This floor locates the batteries in the nose of an unmanned aircraft. Datum: the front bulkhead's rear face, on the centreline, at the height of the rails' tops.

- Two wooden rails, 18 mm wide and centred 67 mm to each side, carry it. Their pilot holes for 3 mm wood screws lie at 12 and 141 mm.
- The next bulkhead stands at 293 mm. The hull's sides are at least 115 mm from the centre.
- A small pack, 26 mm long and 135 wide, is centred at 42 mm.
- Four large packs, 6.8 kg together, lie two wide and two high. They are 152 mm wide, begin at 161 mm and run on past the rear bulkhead.
- Straps 25 mm wide pass round packs and rails at 42, 179, 236 and 272 mm.
- Flight load 3 g.
- The floor must come out for repairs. 100 a year.

The small pack is wider than the gap between the rails, so the rails carry it almost directly. Each large pack is only 76 mm wide: its outer edge lies over a rail, its inner edge on the middle of the floor. Even at 3 g the large packs bring just 200 N, part of it on the next floor. At most half of it, 100 N, comes down midway between the rails, which are 116 mm apart. That is 2900 N mm on the three bars beneath, 60 mm of wood in all, or 18 MPa. Birch plywood 4 mm thick bears some 60 MPa along its face grain but only about 10 MPa across it, so it is enough if the face grain runs from rail to rail.

The tray is 290 x 196 mm, which drops between the bulkheads with 3 mm to spare. Four pairs of slots, 28 x 5 mm, let the straps run close beside the packs and down round the rails, so the straps pull on the rails and not on the plywood. The two rearmost pairs leave 8 mm of wood between them.

With the grain that way the wood between the rails has strength to spare, so I open five windows of 34 x 96 mm and keep 19.5 mm bars between them. All of this is one laser-cut outline.

Four countersunk 3.2 mm holes take the wood screws. Their heads lie flush, clear of the packs' soft cases, and the tray lifts out once they are undone.

The model, in CadQuery:

```python
"""Battery tray. x runs aft, and the datum lies at x = 176; z = 0 is the rails' tops."""

import cadquery as cq

HANDS = (-1, 1)
PLY = 4
RAIL_Y = 67
RAIL_W = 18
TRAY_X = (178, 468)
FLOOR_W = 196
FLOOR_SLOTS_X = tuple(range(505, 790, 35))
SHELF_X = 650
PACK = (186, 76, 58)  # 6S 14 Ah
PACK_X = 430  # it sets the centre of gravity; the packs lie across the rear bulkhead, and their last strap takes the next floor's first slots
PACK_STRAPS_X = ((PACK_X - 18, PACK_X + 18), (2 * PACK_X - FLOOR_SLOTS_X[0], FLOOR_SLOTS_X[0]))  # round the lower pair, round all four
SMALL_PACK_X = 218
STRAP_W = 25


def steps(a, b, count):
    return [a + (b - a) * k / count for k in range(count + 1)]


def both(size):
    return -size / 2, size / 2


def rounded_plates(points, length, width, radius):
    return cq.Workplane("XY").pushPoints(points).rect(length, width).extrude(PLY).edges("|Z").fillet(radius)


def floor_screws(xs):
    """Two pairs in the tray, or in the payload floor behind it, clear of the large packs."""
    ahead, behind = (PACK_X + dx for dx in both(PACK[0] + 40))
    return [(x, hand * RAIL_Y) for x in ((xs[0] + 10, ahead) if xs == TRAY_X else (behind, SHELF_X - 22)) for hand in HANDS]


def make_floor(xs, slots):
    """Battery tray or payload floor, with pairs of strap slots at (x, y)."""
    strap_slots = [(x, hand * (y + 0.5)) for x, y in slots for hand in HANDS]
    windows = [(x, 0) for x in steps(xs[0] + 38, xs[1] - 38, 4)]
    return (
        rounded_plates([(sum(xs) / 2, 0)], xs[1] - xs[0], FLOOR_W, 8)
        .cut(rounded_plates(strap_slots, STRAP_W + 3, 5, 2))
        .cut(rounded_plates(windows, 34, 96, 14))
        .faces(">Z")
        .workplane(origin=(0, 0, PLY))
        .pushPoints(floor_screws(xs))
        .cskHole(3.2, 6, 90)
    )


STRAP_Y = RAIL_Y + RAIL_W / 2 + 1.5

result = make_floor(TRAY_X, [(x, STRAP_Y) for x in (SMALL_PACK_X, *PACK_STRAPS_X[0], PACK_STRAPS_X[1][0])])
```
